- Closes the bottom of a climate cabinet so that air can't escape. Datum: front left corner of the frame, x to the right, y to the rear.
- Lies on rails along its edges, 80 mm wide at the rear and 40 mm elsewhere, on a 40 mm rail at y 872, and in front of that on 40 mm cross rails at x 620 and 1130. Widest open bay: 560 mm; behind the rail at y 872 the sheet spans 267 mm from front to rear.
- Frame: 1520 × 1239. Posts 80 square fill the corners of the front 892. Behind them, side members fill the outer 40; a mullion 80 × 40 stands at the rear edge, about x 760.
- Four legs, 80 square, of a vibration-free stand pass at x 155 and 425, y 305 and 515. They must never touch the sheet; 5 free.
- M6 screws pass at x 20 and 620, y 367 and 577, and at x 150 and 610, y 1179.
- Four hose unions M20 at x 780, y 926, 986, 1046 and 1106.
- Pressure 200 Pa. Damp air. 12 a year.

One flat sheet does the job, because rails already carry it. It is 2 mm aluminium, laser-cut and powder-coated against the damp.

Across the 560 mm bay, 200 Pa gives a bending moment of 7.8 N·mm per mm of width, or 12 MPa. Between the leg holes only 120 of every 210 mm remain, which raises it to about 21 MPa. That is low for this alloy.

The outline steps round posts and mullion with 1 mm free, a joint that adhesive can fill. The same adhesive bonds the sheet to the rails, so it has no screw holes of its own. The leg openings are 90 mm square, which leaves the 5 mm all round for a soft seal. Holes of 7 mm pass the M6 screws, and holes of 20.5 mm the unions.

The part in CadQuery (millimetres):

```python
"""Floor."""

import cadquery as cq


def grid(us, vs):
    return [(u, v) for u in us for v in vs]


def both(value, middle=0):
    return (middle - value, middle + value)


def shifted(points, by):
    return [(x + by[0], y + by[1]) for x, y in points]


WIDTH = 1520
MAIN_DEPTH = 892
DEPTH = 1239
CELL, POST = 40, 80  # slotted profile, series 40 with slot 8
HALF = CELL / 2
PANEL_T = 2
MIDDLE = WIDTH / 2
CROSS_RAILS = (620, 1130)
SEAL_GAP = 2
REAR_X = MIDDLE / 2
CLIMATE_D = 240
CLIMATE_X = REAR_X
CLIMATE_Y = MAIN_DEPTH + PANEL_T + SEAL_GAP + CLIMATE_D / 2
CLIMATE_FEET = grid(both(230), [DEPTH - POST + HALF - CLIMATE_Y])
STUBS = [(-90, 112), (-30, 485), (30, 530), (90, 760)]
HOSE_HOLES = [(MIDDLE + HALF, CLIMATE_Y + y) for y, _ in STUBS]
UNION_D = 20
STAND_AT, STAND_LEGS = (290, 410), grid(both(135), both(105))  # the stand's middle, and its legs about it
CATCH_INSET = 22
CATCH_XS, CATCH_BAR_YS = (HALF, CROSS_RAILS[0]), sorted({STAND_AT[1] + y + CELL for _, y in STAND_LEGS})
CATCH_PLACES = grid(CATCH_XS, [y + CATCH_INSET for y in CATCH_BAR_YS])


def slab(xs, ys, radius):
    """A block or pocket with rounded upright corners."""
    return (
        cq.Workplane("XY", origin=(sum(xs) / 2, sum(ys) / 2, 0))
        .box(xs[1] - xs[0], ys[1] - ys[0], PANEL_T, centered=(True, True, False))
        .edges("|Z")
        .fillet(radius)
    )


def bores(points, d):
    return cq.Workplane("XY").pushPoints(points).circle(d / 2).extrude(PANEL_T)


sheet = (
    slab((POST + 1, WIDTH - POST - 1), (2, DEPTH - 2), 2)
    .union(slab((2, WIDTH - 2), (POST + 1, MAIN_DEPTH - POST - 1), 2))
    .union(slab((CELL + 1, WIDTH - CELL - 1), (MAIN_DEPTH + 1, DEPTH - 2), 2))
)
for x, y in shifted(STAND_LEGS, STAND_AT):
    sheet = sheet.cut(slab(both(CELL + 5, x), both(CELL + 5, y), 5))
sheet = (
    sheet.cut(slab(both(CELL + 1, MIDDLE), both(CELL + 1, DEPTH), 2))
    .cut(bores(CATCH_PLACES + shifted(CLIMATE_FEET, (CLIMATE_X, CLIMATE_Y)), 7))
    .cut(bores(HOSE_HOLES, UNION_D + 0.5))
)

result = sheet
```
